- Hangs a cable sheave from a moving mast, and keeps the 7 mm cable in its groove even when the cable goes slack.
- Datum: the sheave's axis. The sheave is 114 mm over its rim and 16 wide. Its hub has an M8 thread, and ends 10 from the groove's middle.
- Above: the underside of a steel bar, 59 over the axis, reaching from 22 forward to 8 back. It guards the rim's top with a gap of 2.
- The cable falls straight down, 52.5 on either side.
- Room: 72 forward, 66 back.
- Pull: at most 58 N in each fall.
- The sheave must come out downward with the cable guards in place.
- 300 a year; indoors.

With only 116 N on it, this part is sized by geometry rather than strength. It is a flat lug of S235, 10 mm thick, laser cut and welded under the bar. Its top edge is 44 mm wide and meets the bar over the bar's full 30 mm. The weld goes on the face away from the sheave only: the rim turns 2 mm from both lug and bar, so a fillet of 4 mm leg in the near corner would touch it. One bead with a 4 mm throat is enough, as 116 N at 20 mm bends it with 2.3 N m, which gives about 30 MPa.

The bar guards only the top of the rim. On each side I add a hole for an 8 mm pin, 40° above the axis and 63 mm from it. The pins then stand 2 mm off the rim, and a 7 mm cable can't pass that gap. The holes are reamed for a press fit, and 10 mm of plate gives the pins a firm grip.

Both pins lie above the axis, so the sheave drops out once its single M8 screw is undone. That screw has a 9 mm hole.

Two arms carry the pins and reach 59 mm each way, inside the room given. Below them the lug tapers toward the axis.

The part in FreeCAD (millimetres):

```python
"""Sheave lug. Its two pins and the bar above stand so close over the sheave's rim that a slack cable can't leave the groove.
Drawn about the sheave's axis with Y up; Z = 0 is the face that lies on the hub's end."""

import math
import FreeCAD as App
import Part
from FreeCAD import Vector

BRACKET_T = 5
BULKHEAD_X = 334
BULKHEAD_T = 6
RAIL_WIDE = 120
OUTER_X = BULKHEAD_X + BULKHEAD_T + RAIL_WIDE / 2
LUG_T = 10
MAST_CABLE_D = 7
SHEAVE_GROOVE = 8
KEEPER = (8, 30)
KEEPER_GAP = 2
KEEPER_ANGLE = 40
CABLE_CLAMP_AXIS = 13.5
SLIDE_GAP = 1
CARRIAGE_X = 478


def sin(degrees):
    return math.sin(math.radians(degrees))


def cos(degrees):
    return math.cos(math.radians(degrees))


def clear(d):
    """Clearance hole for a metric screw, ISO 273 medium."""
    return {3: 3.4, 4: 4.5, 5: 5.5, 6: 6.6, 8: 9, 10: 11, 12: 13.5, 16: 17.5}[d]


def mirrored(half):
    """A whole outline from its half on the positive side of the first coordinate."""
    return [*half, *[(-p[0], *p[1:]) for p in reversed(half)]]


def polar(radius, angles, centre=(0, 0)):
    return [(centre[0] + radius * cos(a), centre[1] + radius * sin(a)) for a in angles]


def rounding(a, b, c, radius):
    """Start, middle and end of the arc that rounds the corner at b."""
    back, on = (a - b).normalize(), (c - b).normalize()
    half = back.getAngle(on) / 2
    return (
        b + back * (radius / math.tan(half)),
        b + (back + on).normalize() * (radius / math.sin(half) - radius),
        b + on * (radius / math.tan(half)),
    )


def outline(corners):
    """A face through corners (u, v) or (u, v, radius)."""
    points = [Vector(c[0], c[1], 0) for c in corners]
    turns = [rounding(points[k - 1], points[k], points[(k + 1) % len(points)], c[2]) if len(c) > 2 and c[2] else (points[k],) for k, c in enumerate(corners)]
    edges = []
    for turn, following in zip(turns, [*turns[1:], turns[0]]):
        if len(turn) == 3:
            edges.append(Part.Arc(*turn).toShape())
        if (following[0] - turn[-1]).Length > 1e-6:
            edges.append(Part.LineSegment(turn[-1], following[0]).toShape())
    return Part.Face(Part.Wire(edges))


def slab(corners, low, high):
    face = outline(corners)
    face.translate(Vector(0, 0, low))
    return face.extrude(Vector(0, 0, high - low))


def holes(d, points=((0, 0),), low=0, high=LUG_T):
    return [Part.makeCylinder(d / 2, high - low, Vector(u, v, low)) for u, v in points]


RAIL_FRONT = OUTER_X - RAIL_WIDE / 2
SLIDE_X = RAIL_FRONT + SLIDE_GAP
CABLE_X = (SLIDE_X + BRACKET_T + CABLE_CLAMP_AXIS, CARRIAGE_X - CABLE_CLAMP_AXIS)  # the mast cable's two falls
SHEAVE_R = (CABLE_X[1] - CABLE_X[0]) / 2
SHEAVE_RIM = SHEAVE_R - MAST_CABLE_D / 2 + SHEAVE_GROOVE
KEEPERS = polar(SHEAVE_RIM + KEEPER_GAP + KEEPER[0] / 2, (KEEPER_ANGLE, 180 - KEEPER_ANGLE))

top, (reach, high) = SHEAVE_RIM + KEEPER_GAP, KEEPERS[0]
lug = slab(mirrored([(10, -15, 8), (reach + 11, high - 8, 8), (reach + 11, high + 11, 8), (22, top)]), 0, LUG_T)
for hole in holes(clear(8)) + holes(KEEPER[0], KEEPERS):
    lug = lug.cut(hole)

result = lug
Part.show(result)
```
